A tripod leg is a 28 mm round tube, and a flat brace is riveted to its side so that the two can pivot. The brace's inner face has to lie 17 mm from the leg's centreline, in line with its other pivot. Design the piece that fills the space between them. The same piece goes on the far side of the leg, under the rivet's rolled tail.

The rivet is 5 mm and runs square to the leg. The brace is 11.5 mm wide with a round end centred on the rivet, and it swings as the stand folds. It pulls with up to 140 N. The piece must not scratch the painted tube or turn on it. Six go into each stand, so we need 300,000 a year.

The gap sets the thickness: 17 - 14 = 3 mm over the crown of the tube. A flat washer would touch the tube along one line and rock, so the underside is a hollow of 14 mm radius that sits round the leg. This also keeps it from turning when the brace swings.

I make it 15 mm across. After a 1.5 mm round on the upper edge, the flat is still 11.8 mm wide and carries the full 11.5 mm end of the brace. At the sides the body reaches down to about 5 mm thick, following the tube.

The hole is 5.3 mm for the 5 mm rivet. At this number it is a moulded part, in PA6-GF30, which is stiff enough under a set rivet and softer than the painted steel. The mould parts along the saddle, and the outside has a slight taper for release.

The model, in FreeCAD:

```python
"""Saddle washer."""

import FreeCAD as App
import Part
from FreeCAD import Vector

OUTER_D = 32
TUBE_D = 28
KNEE_RIVET = 5
RIVET_PLAY = 0.3
WASHER_T = 1
BRACE_SIDE = OUTER_D / 2 + WASHER_T
SADDLE_D, SADDLE_T = 15, BRACE_SIDE - TUBE_D / 2
BRACE_HOLE = KNEE_RIVET + RIVET_PLAY


# Its flat face lies at z = 0, and the leg runs along x beneath it
leg = Part.makeCylinder(
    TUBE_D / 2, 2 * SADDLE_D, Vector(-SADDLE_D, 0, -BRACE_SIDE), Vector(1, 0, 0)
)
washer = Part.makeCone(
    SADDLE_D / 2 + 0.08,
    SADDLE_D / 2 - 0.08,
    2 * SADDLE_T,
    Vector(0, 0, -2 * SADDLE_T),
)
rim = [e for e in washer.Edges if e.BoundBox.ZMin > -0.01]
washer = washer.makeFillet(1.5, rim)
hole = Part.makeCylinder(
    BRACE_HOLE / 2, 2 * SADDLE_T + 2, Vector(0, 0, -2 * SADDLE_T - 1)
)
washer = washer.cut(leg).cut(hole)

result = washer
Part.show(result)
```
